We need a round air bearing pad for the bridge of a measuring machine. It floats on lapped granite at 4.5 bar and carries 255 N steadily, and up to 440 N for moments when the drive pulls its hardest. When the air is off, it rests on the stone.

Heights are from the granite. The load comes through a ball on the pad's axis, in a hardened seat with a shank 8 mm in diameter and 3.5 mm long. The adjuster above ends 11.5 mm from the granite. The narrowest track allows 60 mm across.

Air arrives from the side by an M3 fitting. It is metered by a 0.15 mm jewel in a holder 2 mm in diameter and 1.5 mm long. The pad must float level and must not hammer. Seven per machine, 420 a year.

At 50 mm across, with a ring groove at 15 mm radius, the most the film can bear is 0.45 × π × (25² − 15²) / (2 ln(25/15)) = 553 N. That covers the 440 N peak, and the steady load is just under half of it.

The jewel sits in the middle, under the ball, and three spokes feed the ring evenly, so the pressure stays centred and the pad floats level. Air stored behind the film makes a pad hammer. The grooves are therefore only 1 mm wide and 0.008 deep, and hold about 1.1 mm³.

The body is 11 mm thick, which leaves half a millimetre below the adjuster for tilting. A cross passage at 5.5 mm height leads from the M3 port to the jewel, and a small flat seats the fitting.

It is turned from 6061, cross-drilled, ground and grooved. Hard anodising protects the face when it rests on stone; lapping afterwards makes it flat. Lapping takes off 0.01 mm, more than the grooves' finished depth, so they are first cut 0.018 deep.

The part in FreeCAD (millimetres):

```python
"""Y air pad."""

import math
import FreeCAD as App
import Part
from FreeCAD import Vector

PAD_D = 50
PAD_T, PAD_PORT_Z, PAD_FLAT, PAD_RING = 11, 5.5, 0.5, 0.3  # ring groove's radius as a share of the diameter
PAD_GROOVE = 1, 0.008  # ring and spokes hold a fifth of the film's air at most, and the jewel lies flush with their floor: more room behind the jewel would make the pad hammer
PAD_SPOKES = 3  # they feed the ring evenly from the jewel, which lies under the ball, so that the pad floats level
ORIFICE_D = 2
ORIFICE_L = 1.5
ORIFICE_FEED = 1
ORIFICE_ROOM = 0.1  # on the holder's supply side, so that a stepped gauge, not the seat's floor, sets the jewel's height while it is bonded
SEAT_D = 8
SEAT_SHANK = 3.5
DRILL_POINT = math.tan(math.radians(31))
EX, EZ = Vector(1, 0, 0), Vector(0, 0, 1)


def turned(profile):
    """Revolves corners (radius, z) about z."""
    points = [Vector(x, 0, z) for x, z in profile]
    face = Part.Face(Part.makePolygon(points + points[:1]))
    return face.revolve(Vector(0, 0, 0), EZ, 360)


SEAT_Z = PAD_T - SEAT_SHANK

r, ring = PAD_D / 2, PAD_D * PAD_RING
pad = turned([(0, 0), (r - 0.3, 0), (r, 0.3), (r, PAD_T - 1), (r - 1, PAD_T), (SEAT_D / 2 + 0.3, PAD_T),
              (SEAT_D / 2, PAD_T - 0.3), (SEAT_D / 2, SEAT_Z), (0, SEAT_Z)])

width, depth = PAD_GROOVE
groove = Part.makeCylinder(ring + width / 2, depth).cut(Part.makeCylinder(ring - width / 2, depth))
pad = pad.cut(groove)
for i in range(PAD_SPOKES):
    spoke = Part.makeBox(ring, width, depth, Vector(0, -width / 2, 0))
    pad = pad.cut(spoke.rotated(Vector(0, 0, 0), EZ, i * 360 / PAD_SPOKES))

port = r - PAD_FLAT
pad = pad.cut(Part.makeBox(2 * PAD_FLAT, 2 * r + 2, PAD_T + 2, Vector(port, -r - 1, -1)))  # seat of the fitting

# port, tapped M3 at its mouth
mouth = Vector(port, 0, PAD_PORT_Z)
pad = pad.cut(Part.makeCylinder(2.5 / 2, port, mouth, -EX))
pad = pad.cut(Part.makeCone(2.5 / 2, 0, 2.5 / 2 * DRILL_POINT, Vector(0, 0, PAD_PORT_Z), -EX))
pad = pad.cut(Part.makeCylinder(3 / 2, 5, mouth, -EX))

# feed, with the jewel's counterbore
pad = pad.cut(Part.makeCylinder(ORIFICE_FEED / 2, PAD_PORT_Z))
pad = pad.cut(Part.makeCylinder((ORIFICE_D + 0.05) / 2, ORIFICE_L + ORIFICE_ROOM))

result = pad.removeSplitter()
Part.show(result)
```
